A lifting shaft needs a fixed landing at the bottom of its stroke, but a spinning pulley is in the way. If the shaft's collar landed on that pulley, the nut would screw it tight. So the landing has to reach over the pulley.

Datum: the flat top of an aluminium tower, on the shaft's axis.
- Two M4 threads in the tower at (0, ±44), 9.5 mm deep.
- Bearing flange, 72 mm across, 6 mm high.
- Pulley, 69 mm across, up to 33 mm. Its four screw heads reach 38 mm, inside radius 22.5. The belt leaves toward +x, within 33 mm either side of the axis.
- The shaft, 25 mm, slides and turns through the middle.
- A rubber ring, 48 mm across with a 26 mm hole, is glued on top. Its seat must be 59 mm up.

Worst landing: 2.6 kN straight down. Indoors, dry. 400 a year.

It is a small bridge on two legs, milled from a 6061-T6 block. At 400 a year a pattern for so small a piece gains little, and height and seat need machining anyway.

The legs stand at ±y, out of the belt's way, 74 mm apart inside. That leaves 1 mm to the bearing's flange and 2.5 mm to the pulley. The ceiling is at 35 mm, 2 mm over the pulley, with a 48 mm relief, 5 mm deep, for the turning screw heads.

A 68 mm boss rises to 59 mm and carries the rubber ring, but for its innermost 2.5 mm, which overhang the chamfered mouth of the bore. Its 30 mm bore clears the shaft by 2.5 mm.

The weakest place is the 6 mm web between boss and leg. Half the load, 1.3 kN, on a 9 mm lever over 199 mm³ gives 59 MPa, well below yield. Long M4 screws run down through the legs from sunk seats, within reach from above.

CAD program (FreeCAD, mm):

```python
"""Stop bridge. Stands on the tower astride the lift pulley, so that the upper collar lands on a bumper that doesn't turn."""

import FreeCAD as App
import Part
from FreeCAD import Vector
from math import asin, cos, degrees, radians, sin

STROKE, OVERTRAVEL = 400, 2  # the bumpers stand that far beyond each end
LEAD_IN = 0.5
CLEAR = {3: 3.4, 4: 4.5, 5: 5.5, 6: 6.6, 8: 9, 10: 11}


def polar(radius, angle):
    return radius * cos(radians(angle)), radius * sin(radians(angle))


def both_sides(*spots):
    return [(x, side * y) for x, y in spots for side in (-1, 1)]


M4_COUNTERBORE = (8, 4.5)
FRAME_H = 58
UPPER_COLLAR_H, LOWER_COLLAR_H = 622, -72
COLLAR_T = 20
BUMPER_T = 6
BOSS_H = 43
LIFT_TOP = -BOSS_H - LOWER_COLLAR_H - COLLAR_T - BUMPER_T
LIFT_BOTTOM = LIFT_TOP - STROKE - 2 * OVERTRAVEL
TOWER_H = 98
BRIDGE_D, BRIDGE_BORE, BRIDGE_SPAN, BRIDGE_CEILING, BRIDGE_RELIEF = 68, 30, 74, 35, (48, 5)
BRIDGE_HOLES, BRIDGE_LEG_R, BRIDGE_LEG_H, BRIDGE_SCREW_SEAT = both_sides((0, 44)), 7, 41, 32
SCREW_BEARING_H = FRAME_H + TOWER_H
BRIDGE_H = UPPER_COLLAR_H + LIFT_BOTTOM - BUMPER_T - SCREW_BEARING_H


def oval_flange(d, leg_r, legs):
    """A boss's circle, drawn out to a leg at each side."""
    leg_y = legs[1][1]
    angle = degrees(asin((d / 2 - leg_r) / leg_y))
    (ax, ay), (bx, by) = polar(d / 2, angle), polar(leg_r, angle)
    edges = []
    for s in (1, -1):
        boss_start = Vector(s * ax, -s * ay, 0)
        boss_end = Vector(s * ax, s * ay, 0)
        leg_start = Vector(s * bx, s * (leg_y + by), 0)
        leg_end = Vector(-s * bx, s * (leg_y + by), 0)
        edges += [
            Part.Arc(boss_start, Vector(s * d / 2, 0, 0), boss_end).toShape(),
            Part.LineSegment(boss_end, leg_start).toShape(),
            Part.Arc(leg_start, Vector(0, s * (leg_y + leg_r), 0), leg_end).toShape(),
            Part.LineSegment(leg_end, Vector(-s * ax, s * ay, 0)).toShape(),
        ]
    return Part.Face(Part.Wire(edges))


def bridge_plan():
    return oval_flange(BRIDGE_D, BRIDGE_LEG_R, BRIDGE_HOLES)


part = bridge_plan().extrude(Vector(0, 0, BRIDGE_LEG_H))
part = part.fuse(Part.makeCylinder(BRIDGE_D / 2, BRIDGE_H))
part = part.cut(Part.makeBox(BRIDGE_D + 2, BRIDGE_SPAN, BRIDGE_CEILING,
                             Vector(-(BRIDGE_D + 2) / 2, -BRIDGE_SPAN / 2, 0)))

relief_d, relief_depth = BRIDGE_RELIEF
part = part.cut(Part.makeCylinder(relief_d / 2, relief_depth, Vector(0, 0, BRIDGE_CEILING)))

part = part.cut(Part.makeCylinder(BRIDGE_BORE / 2, BRIDGE_H))
part = part.cut(Part.makeCone(BRIDGE_BORE / 2, BRIDGE_BORE / 2 + LEAD_IN, LEAD_IN,
                              Vector(0, 0, BRIDGE_H - LEAD_IN)))

for x, y in BRIDGE_HOLES:
    part = part.cut(Part.makeCylinder(CLEAR[4] / 2, BRIDGE_LEG_H, Vector(x, y, 0)))
    part = part.cut(Part.makeCylinder(M4_COUNTERBORE[0] / 2, BRIDGE_LEG_H - BRIDGE_SCREW_SEAT,
                                      Vector(x, y, BRIDGE_SCREW_SEAT)))

result = part
Part.show(result)
```
